- Holds a small loudspeaker against its seat in the back of a toy, without rattle, for the toy's life.
- The speaker weighs 5.5 g. Its magnet is 13.5 mm across and stands 1.9 mm proud of a flat metal basket 22.8 mm across. Solder terminals begin 9.2 mm from the centre, on one side, square to the line between the two bosses below.
- Two bosses for 2.6 mm tapping screws stand 18.8 mm to either side of the speaker's centre. Their tips are 3.0 mm above the basket's flat. At that height the toy's side walls stand 22.3 mm to either side of the centre.
- A gearbox wall stands 4.2 mm above the boss tips, and two wires of 0.9 mm have to pass between.
- Dry, indoor use; the toy gets dropped.
- Yearly need: 100,000.

To stop rattle, the piece has to keep pressing after the screws are tight, so I make it a spring. It is a flat ABS strip, 1.5 mm thick and 7 mm wide, with a ring in the middle that bears on the basket. The ring is 3.2 mm high where the gap is 3.0, so the screws bow the strip by 0.2 mm. The ring and its disc hardly bend, and the screws' heads, 4.9 mm across, hold the strip flat under them, so the two arms, each 7.75 mm from ring to head, take up the 0.2 mm. With clamped ends they press with 2 × 12 × 2,300 × 1.97 × 0.2 / 7.75³, about 47 N. The ends of the arms are strained by 6 × 0.2 × 0.75 / 7.75², or 1.5%. ABS yields at about 2%, so a ring of 3.3 mm, which strains them by 2.2%, would bend the strip too far. ABS relaxes under a lasting load; if only a third is left in the end, that is 16 N, against 5.4 N for the speaker at 100 g of shock. Even 1.5% is high for a lasting strain, so the first mouldings should be looked over for crazing there after some weeks screwed down.

The ring is 14.4 mm inside, which clears the magnet, and the disc that carries it is 18 mm across, which just clears the terminals. Once bowed, the strip leaves 2.5 mm to the gearbox for the wires. Its shape pulls straight out of a two-plate mould. An 8 mm hole opens the centre.

With fully round ends the strip would reach 22.3 mm from the centre, where the toy's side walls stand too, and would rub. So each end is cut off straight at 21.9 mm, which leaves 0.4 mm.

The model, in FreeCAD:

```python
"""Speaker strap. z = 0 lies on the boss tips, and z points toward the speaker, which is down in the brief.

STRAP_Y and SPEAKER_Y are the places of the boss tips and of the speaker's rim in the toy; the basket's flat lies 3.1 before the rim.
"""

import math

import FreeCAD as App
import Part
from FreeCAD import Vector

CLEAR_D = 2.9
SPEAKER_Y = 20.8
STRAP_Y = 14.7
STRAP_SCREW_X = 18.8
STRAP_END_X = 21.9  # 0.4 short of the toy's side walls

THICKNESS = 1.5
SLOT_R = 7 / 2

top_left = Vector(-STRAP_SCREW_X, SLOT_R, -THICKNESS)
top_right = Vector(STRAP_SCREW_X, SLOT_R, -THICKNESS)
bottom_left = Vector(-STRAP_SCREW_X, -SLOT_R, -THICKNESS)
bottom_right = Vector(STRAP_SCREW_X, -SLOT_R, -THICKNESS)
slot = Part.Wire([
    Part.LineSegment(bottom_left, bottom_right).toShape(),
    Part.Arc(bottom_right, Vector(STRAP_SCREW_X + SLOT_R, 0, -THICKNESS), top_right).toShape(),
    Part.LineSegment(top_right, top_left).toShape(),
    Part.Arc(top_left, Vector(-STRAP_SCREW_X - SLOT_R, 0, -THICKNESS), bottom_left).toShape(),
])
strap = Part.Face(slot).extrude(Vector(0, 0, THICKNESS))

# cuts the round ends off straight
strap = strap.common(Part.makeBox(2 * STRAP_END_X, 8, THICKNESS + 2, Vector(-STRAP_END_X, -4, -THICKNESS - 1)))
strap = strap.fuse(Part.makeCylinder(9, THICKNESS, Vector(0, 0, -THICKNESS))).removeSplitter()
strap = strap.cut(Part.makeCylinder(4, THICKNESS + 2, Vector(0, 0, -THICKNESS - 1)))
for x in (-STRAP_SCREW_X, STRAP_SCREW_X):
    strap = strap.cut(Part.makeCylinder(CLEAR_D / 2, THICKNESS + 2, Vector(x, 0, -THICKNESS - 1)))

# bears on the basket round the magnet, and bows the strap by 0.2
ring_h = SPEAKER_Y - 3.1 - STRAP_Y + 0.2
draft = ring_h * math.tan(math.radians(1))
ring = Part.makeCone(8.6, 8.6 - draft, ring_h).cut(Part.makeCone(7.2, 7.2 + draft, ring_h))

result = strap.fuse(ring).removeSplitter()
Part.show(result)
```
